Two of these carry the trunnion of a robot arm's balancing cylinder, one on each side. The cylinder pushes with 30 kN, so each takes 15 kN. The push pulls it away from the casting it is mounted on, and tilts up to 20° downwards as the arm moves.

Datum is the machined pad on the casting, 32 mm wide and 164 mm tall. The trunnion axis lies 42 mm off the pad, level with its middle. Two M12 threads, 27 mm deep, lie 64 mm above and below that level. The journal is 40 mm in diameter and 36.5 mm long, and runs in a bought bush, 44 mm outside and 30 mm long. It swings slowly through about 20°. Fitters must be able to take the cylinder off. Make 600 a year.

The load tries to lift the block off its pad, so it needs a stiff foot more than a strong ring. I mill it from S355 flat bar, 36 mm thick to fill the journal.

The foot is 160 mm long and 26 mm thick, with a 13.5 mm hole over each thread. A straight pull puts 7.5 kN on each screw. Tilted by 20°, the load pulls with 14.1 kN and presses down with 5.1 kN, 42 mm off the pad, so the upper screw takes 14.1 / 2 + 5.1 × 42 / 128 = 8.7 kN, about 20 mm outside the body. That bends the foot with 174 N m on 4.1 cm³, or 43 MPa.

The body tapers from 88 to 72 mm and has large rounds at the top. Beside the 44 mm bore about 20 mm is left each way, so the pull gives 15,000 / (2 × 20 × 36) = 10 MPa. The bore goes straight through, with a chamfer at one end where the bush is pressed in. A 9 mm fillet joins body and foot, where the bending is highest.

The part in build123d (millimetres):

```python
"""Pillow block. The origin is on the trunnion's axis, midway along the bore (z); the casting's pad is at y = -42, and x runs along the foot, which stands upright on the robot."""

import math
from typing import NamedTuple
from build123d import *

UP = Vector(0, 0, 1)
FRONT = Vector(1, 0, 0)
LEFT = Vector(0, 1, 0)
PITCH = {3: 0.5, 4: 0.7, 5: 0.8, 6: 1, 8: 1.25, 10: 1.5, 12: 1.75, 16: 2, 20: 2.5}
LEAD_IN = 0.8


class Holes(NamedTuple):
    """Like holes: their mouths, the way these face, and how they are finished (drill, tap, ream or seat)."""
    at: list
    out: Vector
    d: float
    depth: float
    kind: str = "drill"
    head: tuple = (0, 0)  # counterbore: diameter and depth
    through: float = 0  # the wall that a tap's drill goes right through
    fine: float = 0
    lead: tuple = (LEAD_IN, 45)  # a seat's chamfer: depth, and angle to the axis

    @property
    def pitch(self):
        return self.fine or PITCH[self.d]

    @property
    def core(self):
        drill = round(self.d - self.pitch + 0.001, 1)
        return drill if drill <= 13 else math.floor(2 * drill) / 2

    @property
    def drilled(self):
        return self.through or self.depth + 3 * self.pitch


def facing(at, out):
    return Plane(origin=at, x_dir=(0, 1, 0) if abs(out.X) > 0.99 else FRONT - out * out.X, z_dir=out)


def seat(at, out, d, depth, **more):
    return Holes([at], out, d, depth, "seat", **more)


TRUNNION_AT = (-296, 580)
PILLOW_FACE = -254
PILLOW_W = 36
PILLOW_R = 46
PILLOW_SPAN = 128
PILLOW_FOOT = 26
BUSH = (40, 44, 30)
PILLOW_BACK = PILLOW_FACE - TRUNNION_AT[0]
PILLOW_BORE = seat((0, 0, PILLOW_W / 2), UP, BUSH[1], PILLOW_W)
PILLOW_HOLES = Holes([(s * PILLOW_SPAN / 2, PILLOW_FOOT - PILLOW_BACK, 0) for s in (1, -1)], LEFT, 13.5, PILLOW_FOOT)


def outline(plane, points, radius=0):
    """A polygon. A third number rounds that corner; radius rounds all the others."""
    with BuildSketch(plane) as sketch:
        flat = [p[:2] for p in points]
        clockwise = sum(a[0] * b[1] - b[0] * a[1] for a, b in zip(flat, flat[1:] + flat[:1])) < 0
        Polygon(*(flat[::-1] if clockwise else flat), align=None)
        for p in points:
            if r := p[2] if len(p) > 2 else radius:
                fillet(min(sketch.vertices(), key=lambda v: math.dist((v.X, v.Y), p[:2])), r)
    return sketch.sketch


def hole_profile(holes):
    r, (head, sunk) = holes.d / 2, holes.head
    if holes.kind == "seat":
        deep, angle = holes.lead
        return [(0, 0), (r + deep * math.tan(math.radians(angle)), 0), (r, -deep), (r, -holes.depth), (0, -holes.depth)]
    mouth = [(0, 0), (head / 2, 0), (head / 2, -sunk), (r, -sunk)] if head else [(0, 0), (r, 0)]
    if holes.kind == "tap" and holes.drilled > holes.depth:
        return mouth + [(r, -holes.depth), (holes.core / 2, -holes.depth), (holes.core / 2, -holes.drilled), (0, -holes.drilled)]
    return mouth + [(r, -holes.depth), (0, -holes.depth)]


def cut(*patterns):
    """Cuts each pattern of holes into the part that is being built."""
    tools = []
    for holes in patterns:
        tool = revolve(outline(Plane.XZ, hole_profile(holes)), Axis.Z, mode=Mode.PRIVATE).solid()
        tools += [facing(at, holes.out) * tool for at in holes.at]
    add(tools, mode=Mode.SUBTRACT)


def pillow_sketch():
    end, back, step = PILLOW_SPAN / 2 + 16, -PILLOW_BACK, PILLOW_FOOT - PILLOW_BACK
    half = [(end, back), (end, step, 4), (PILLOW_R - 2, step, 9), (PILLOW_R - 10, PILLOW_R, 34)]
    return outline(Plane.XY.offset(-PILLOW_W / 2), half + [(-p[0], *p[1:]) for p in half[::-1]])


with BuildPart() as block:
    extrude(pillow_sketch(), PILLOW_W)
    cut(PILLOW_BORE, PILLOW_HOLES)

result = block.part
```
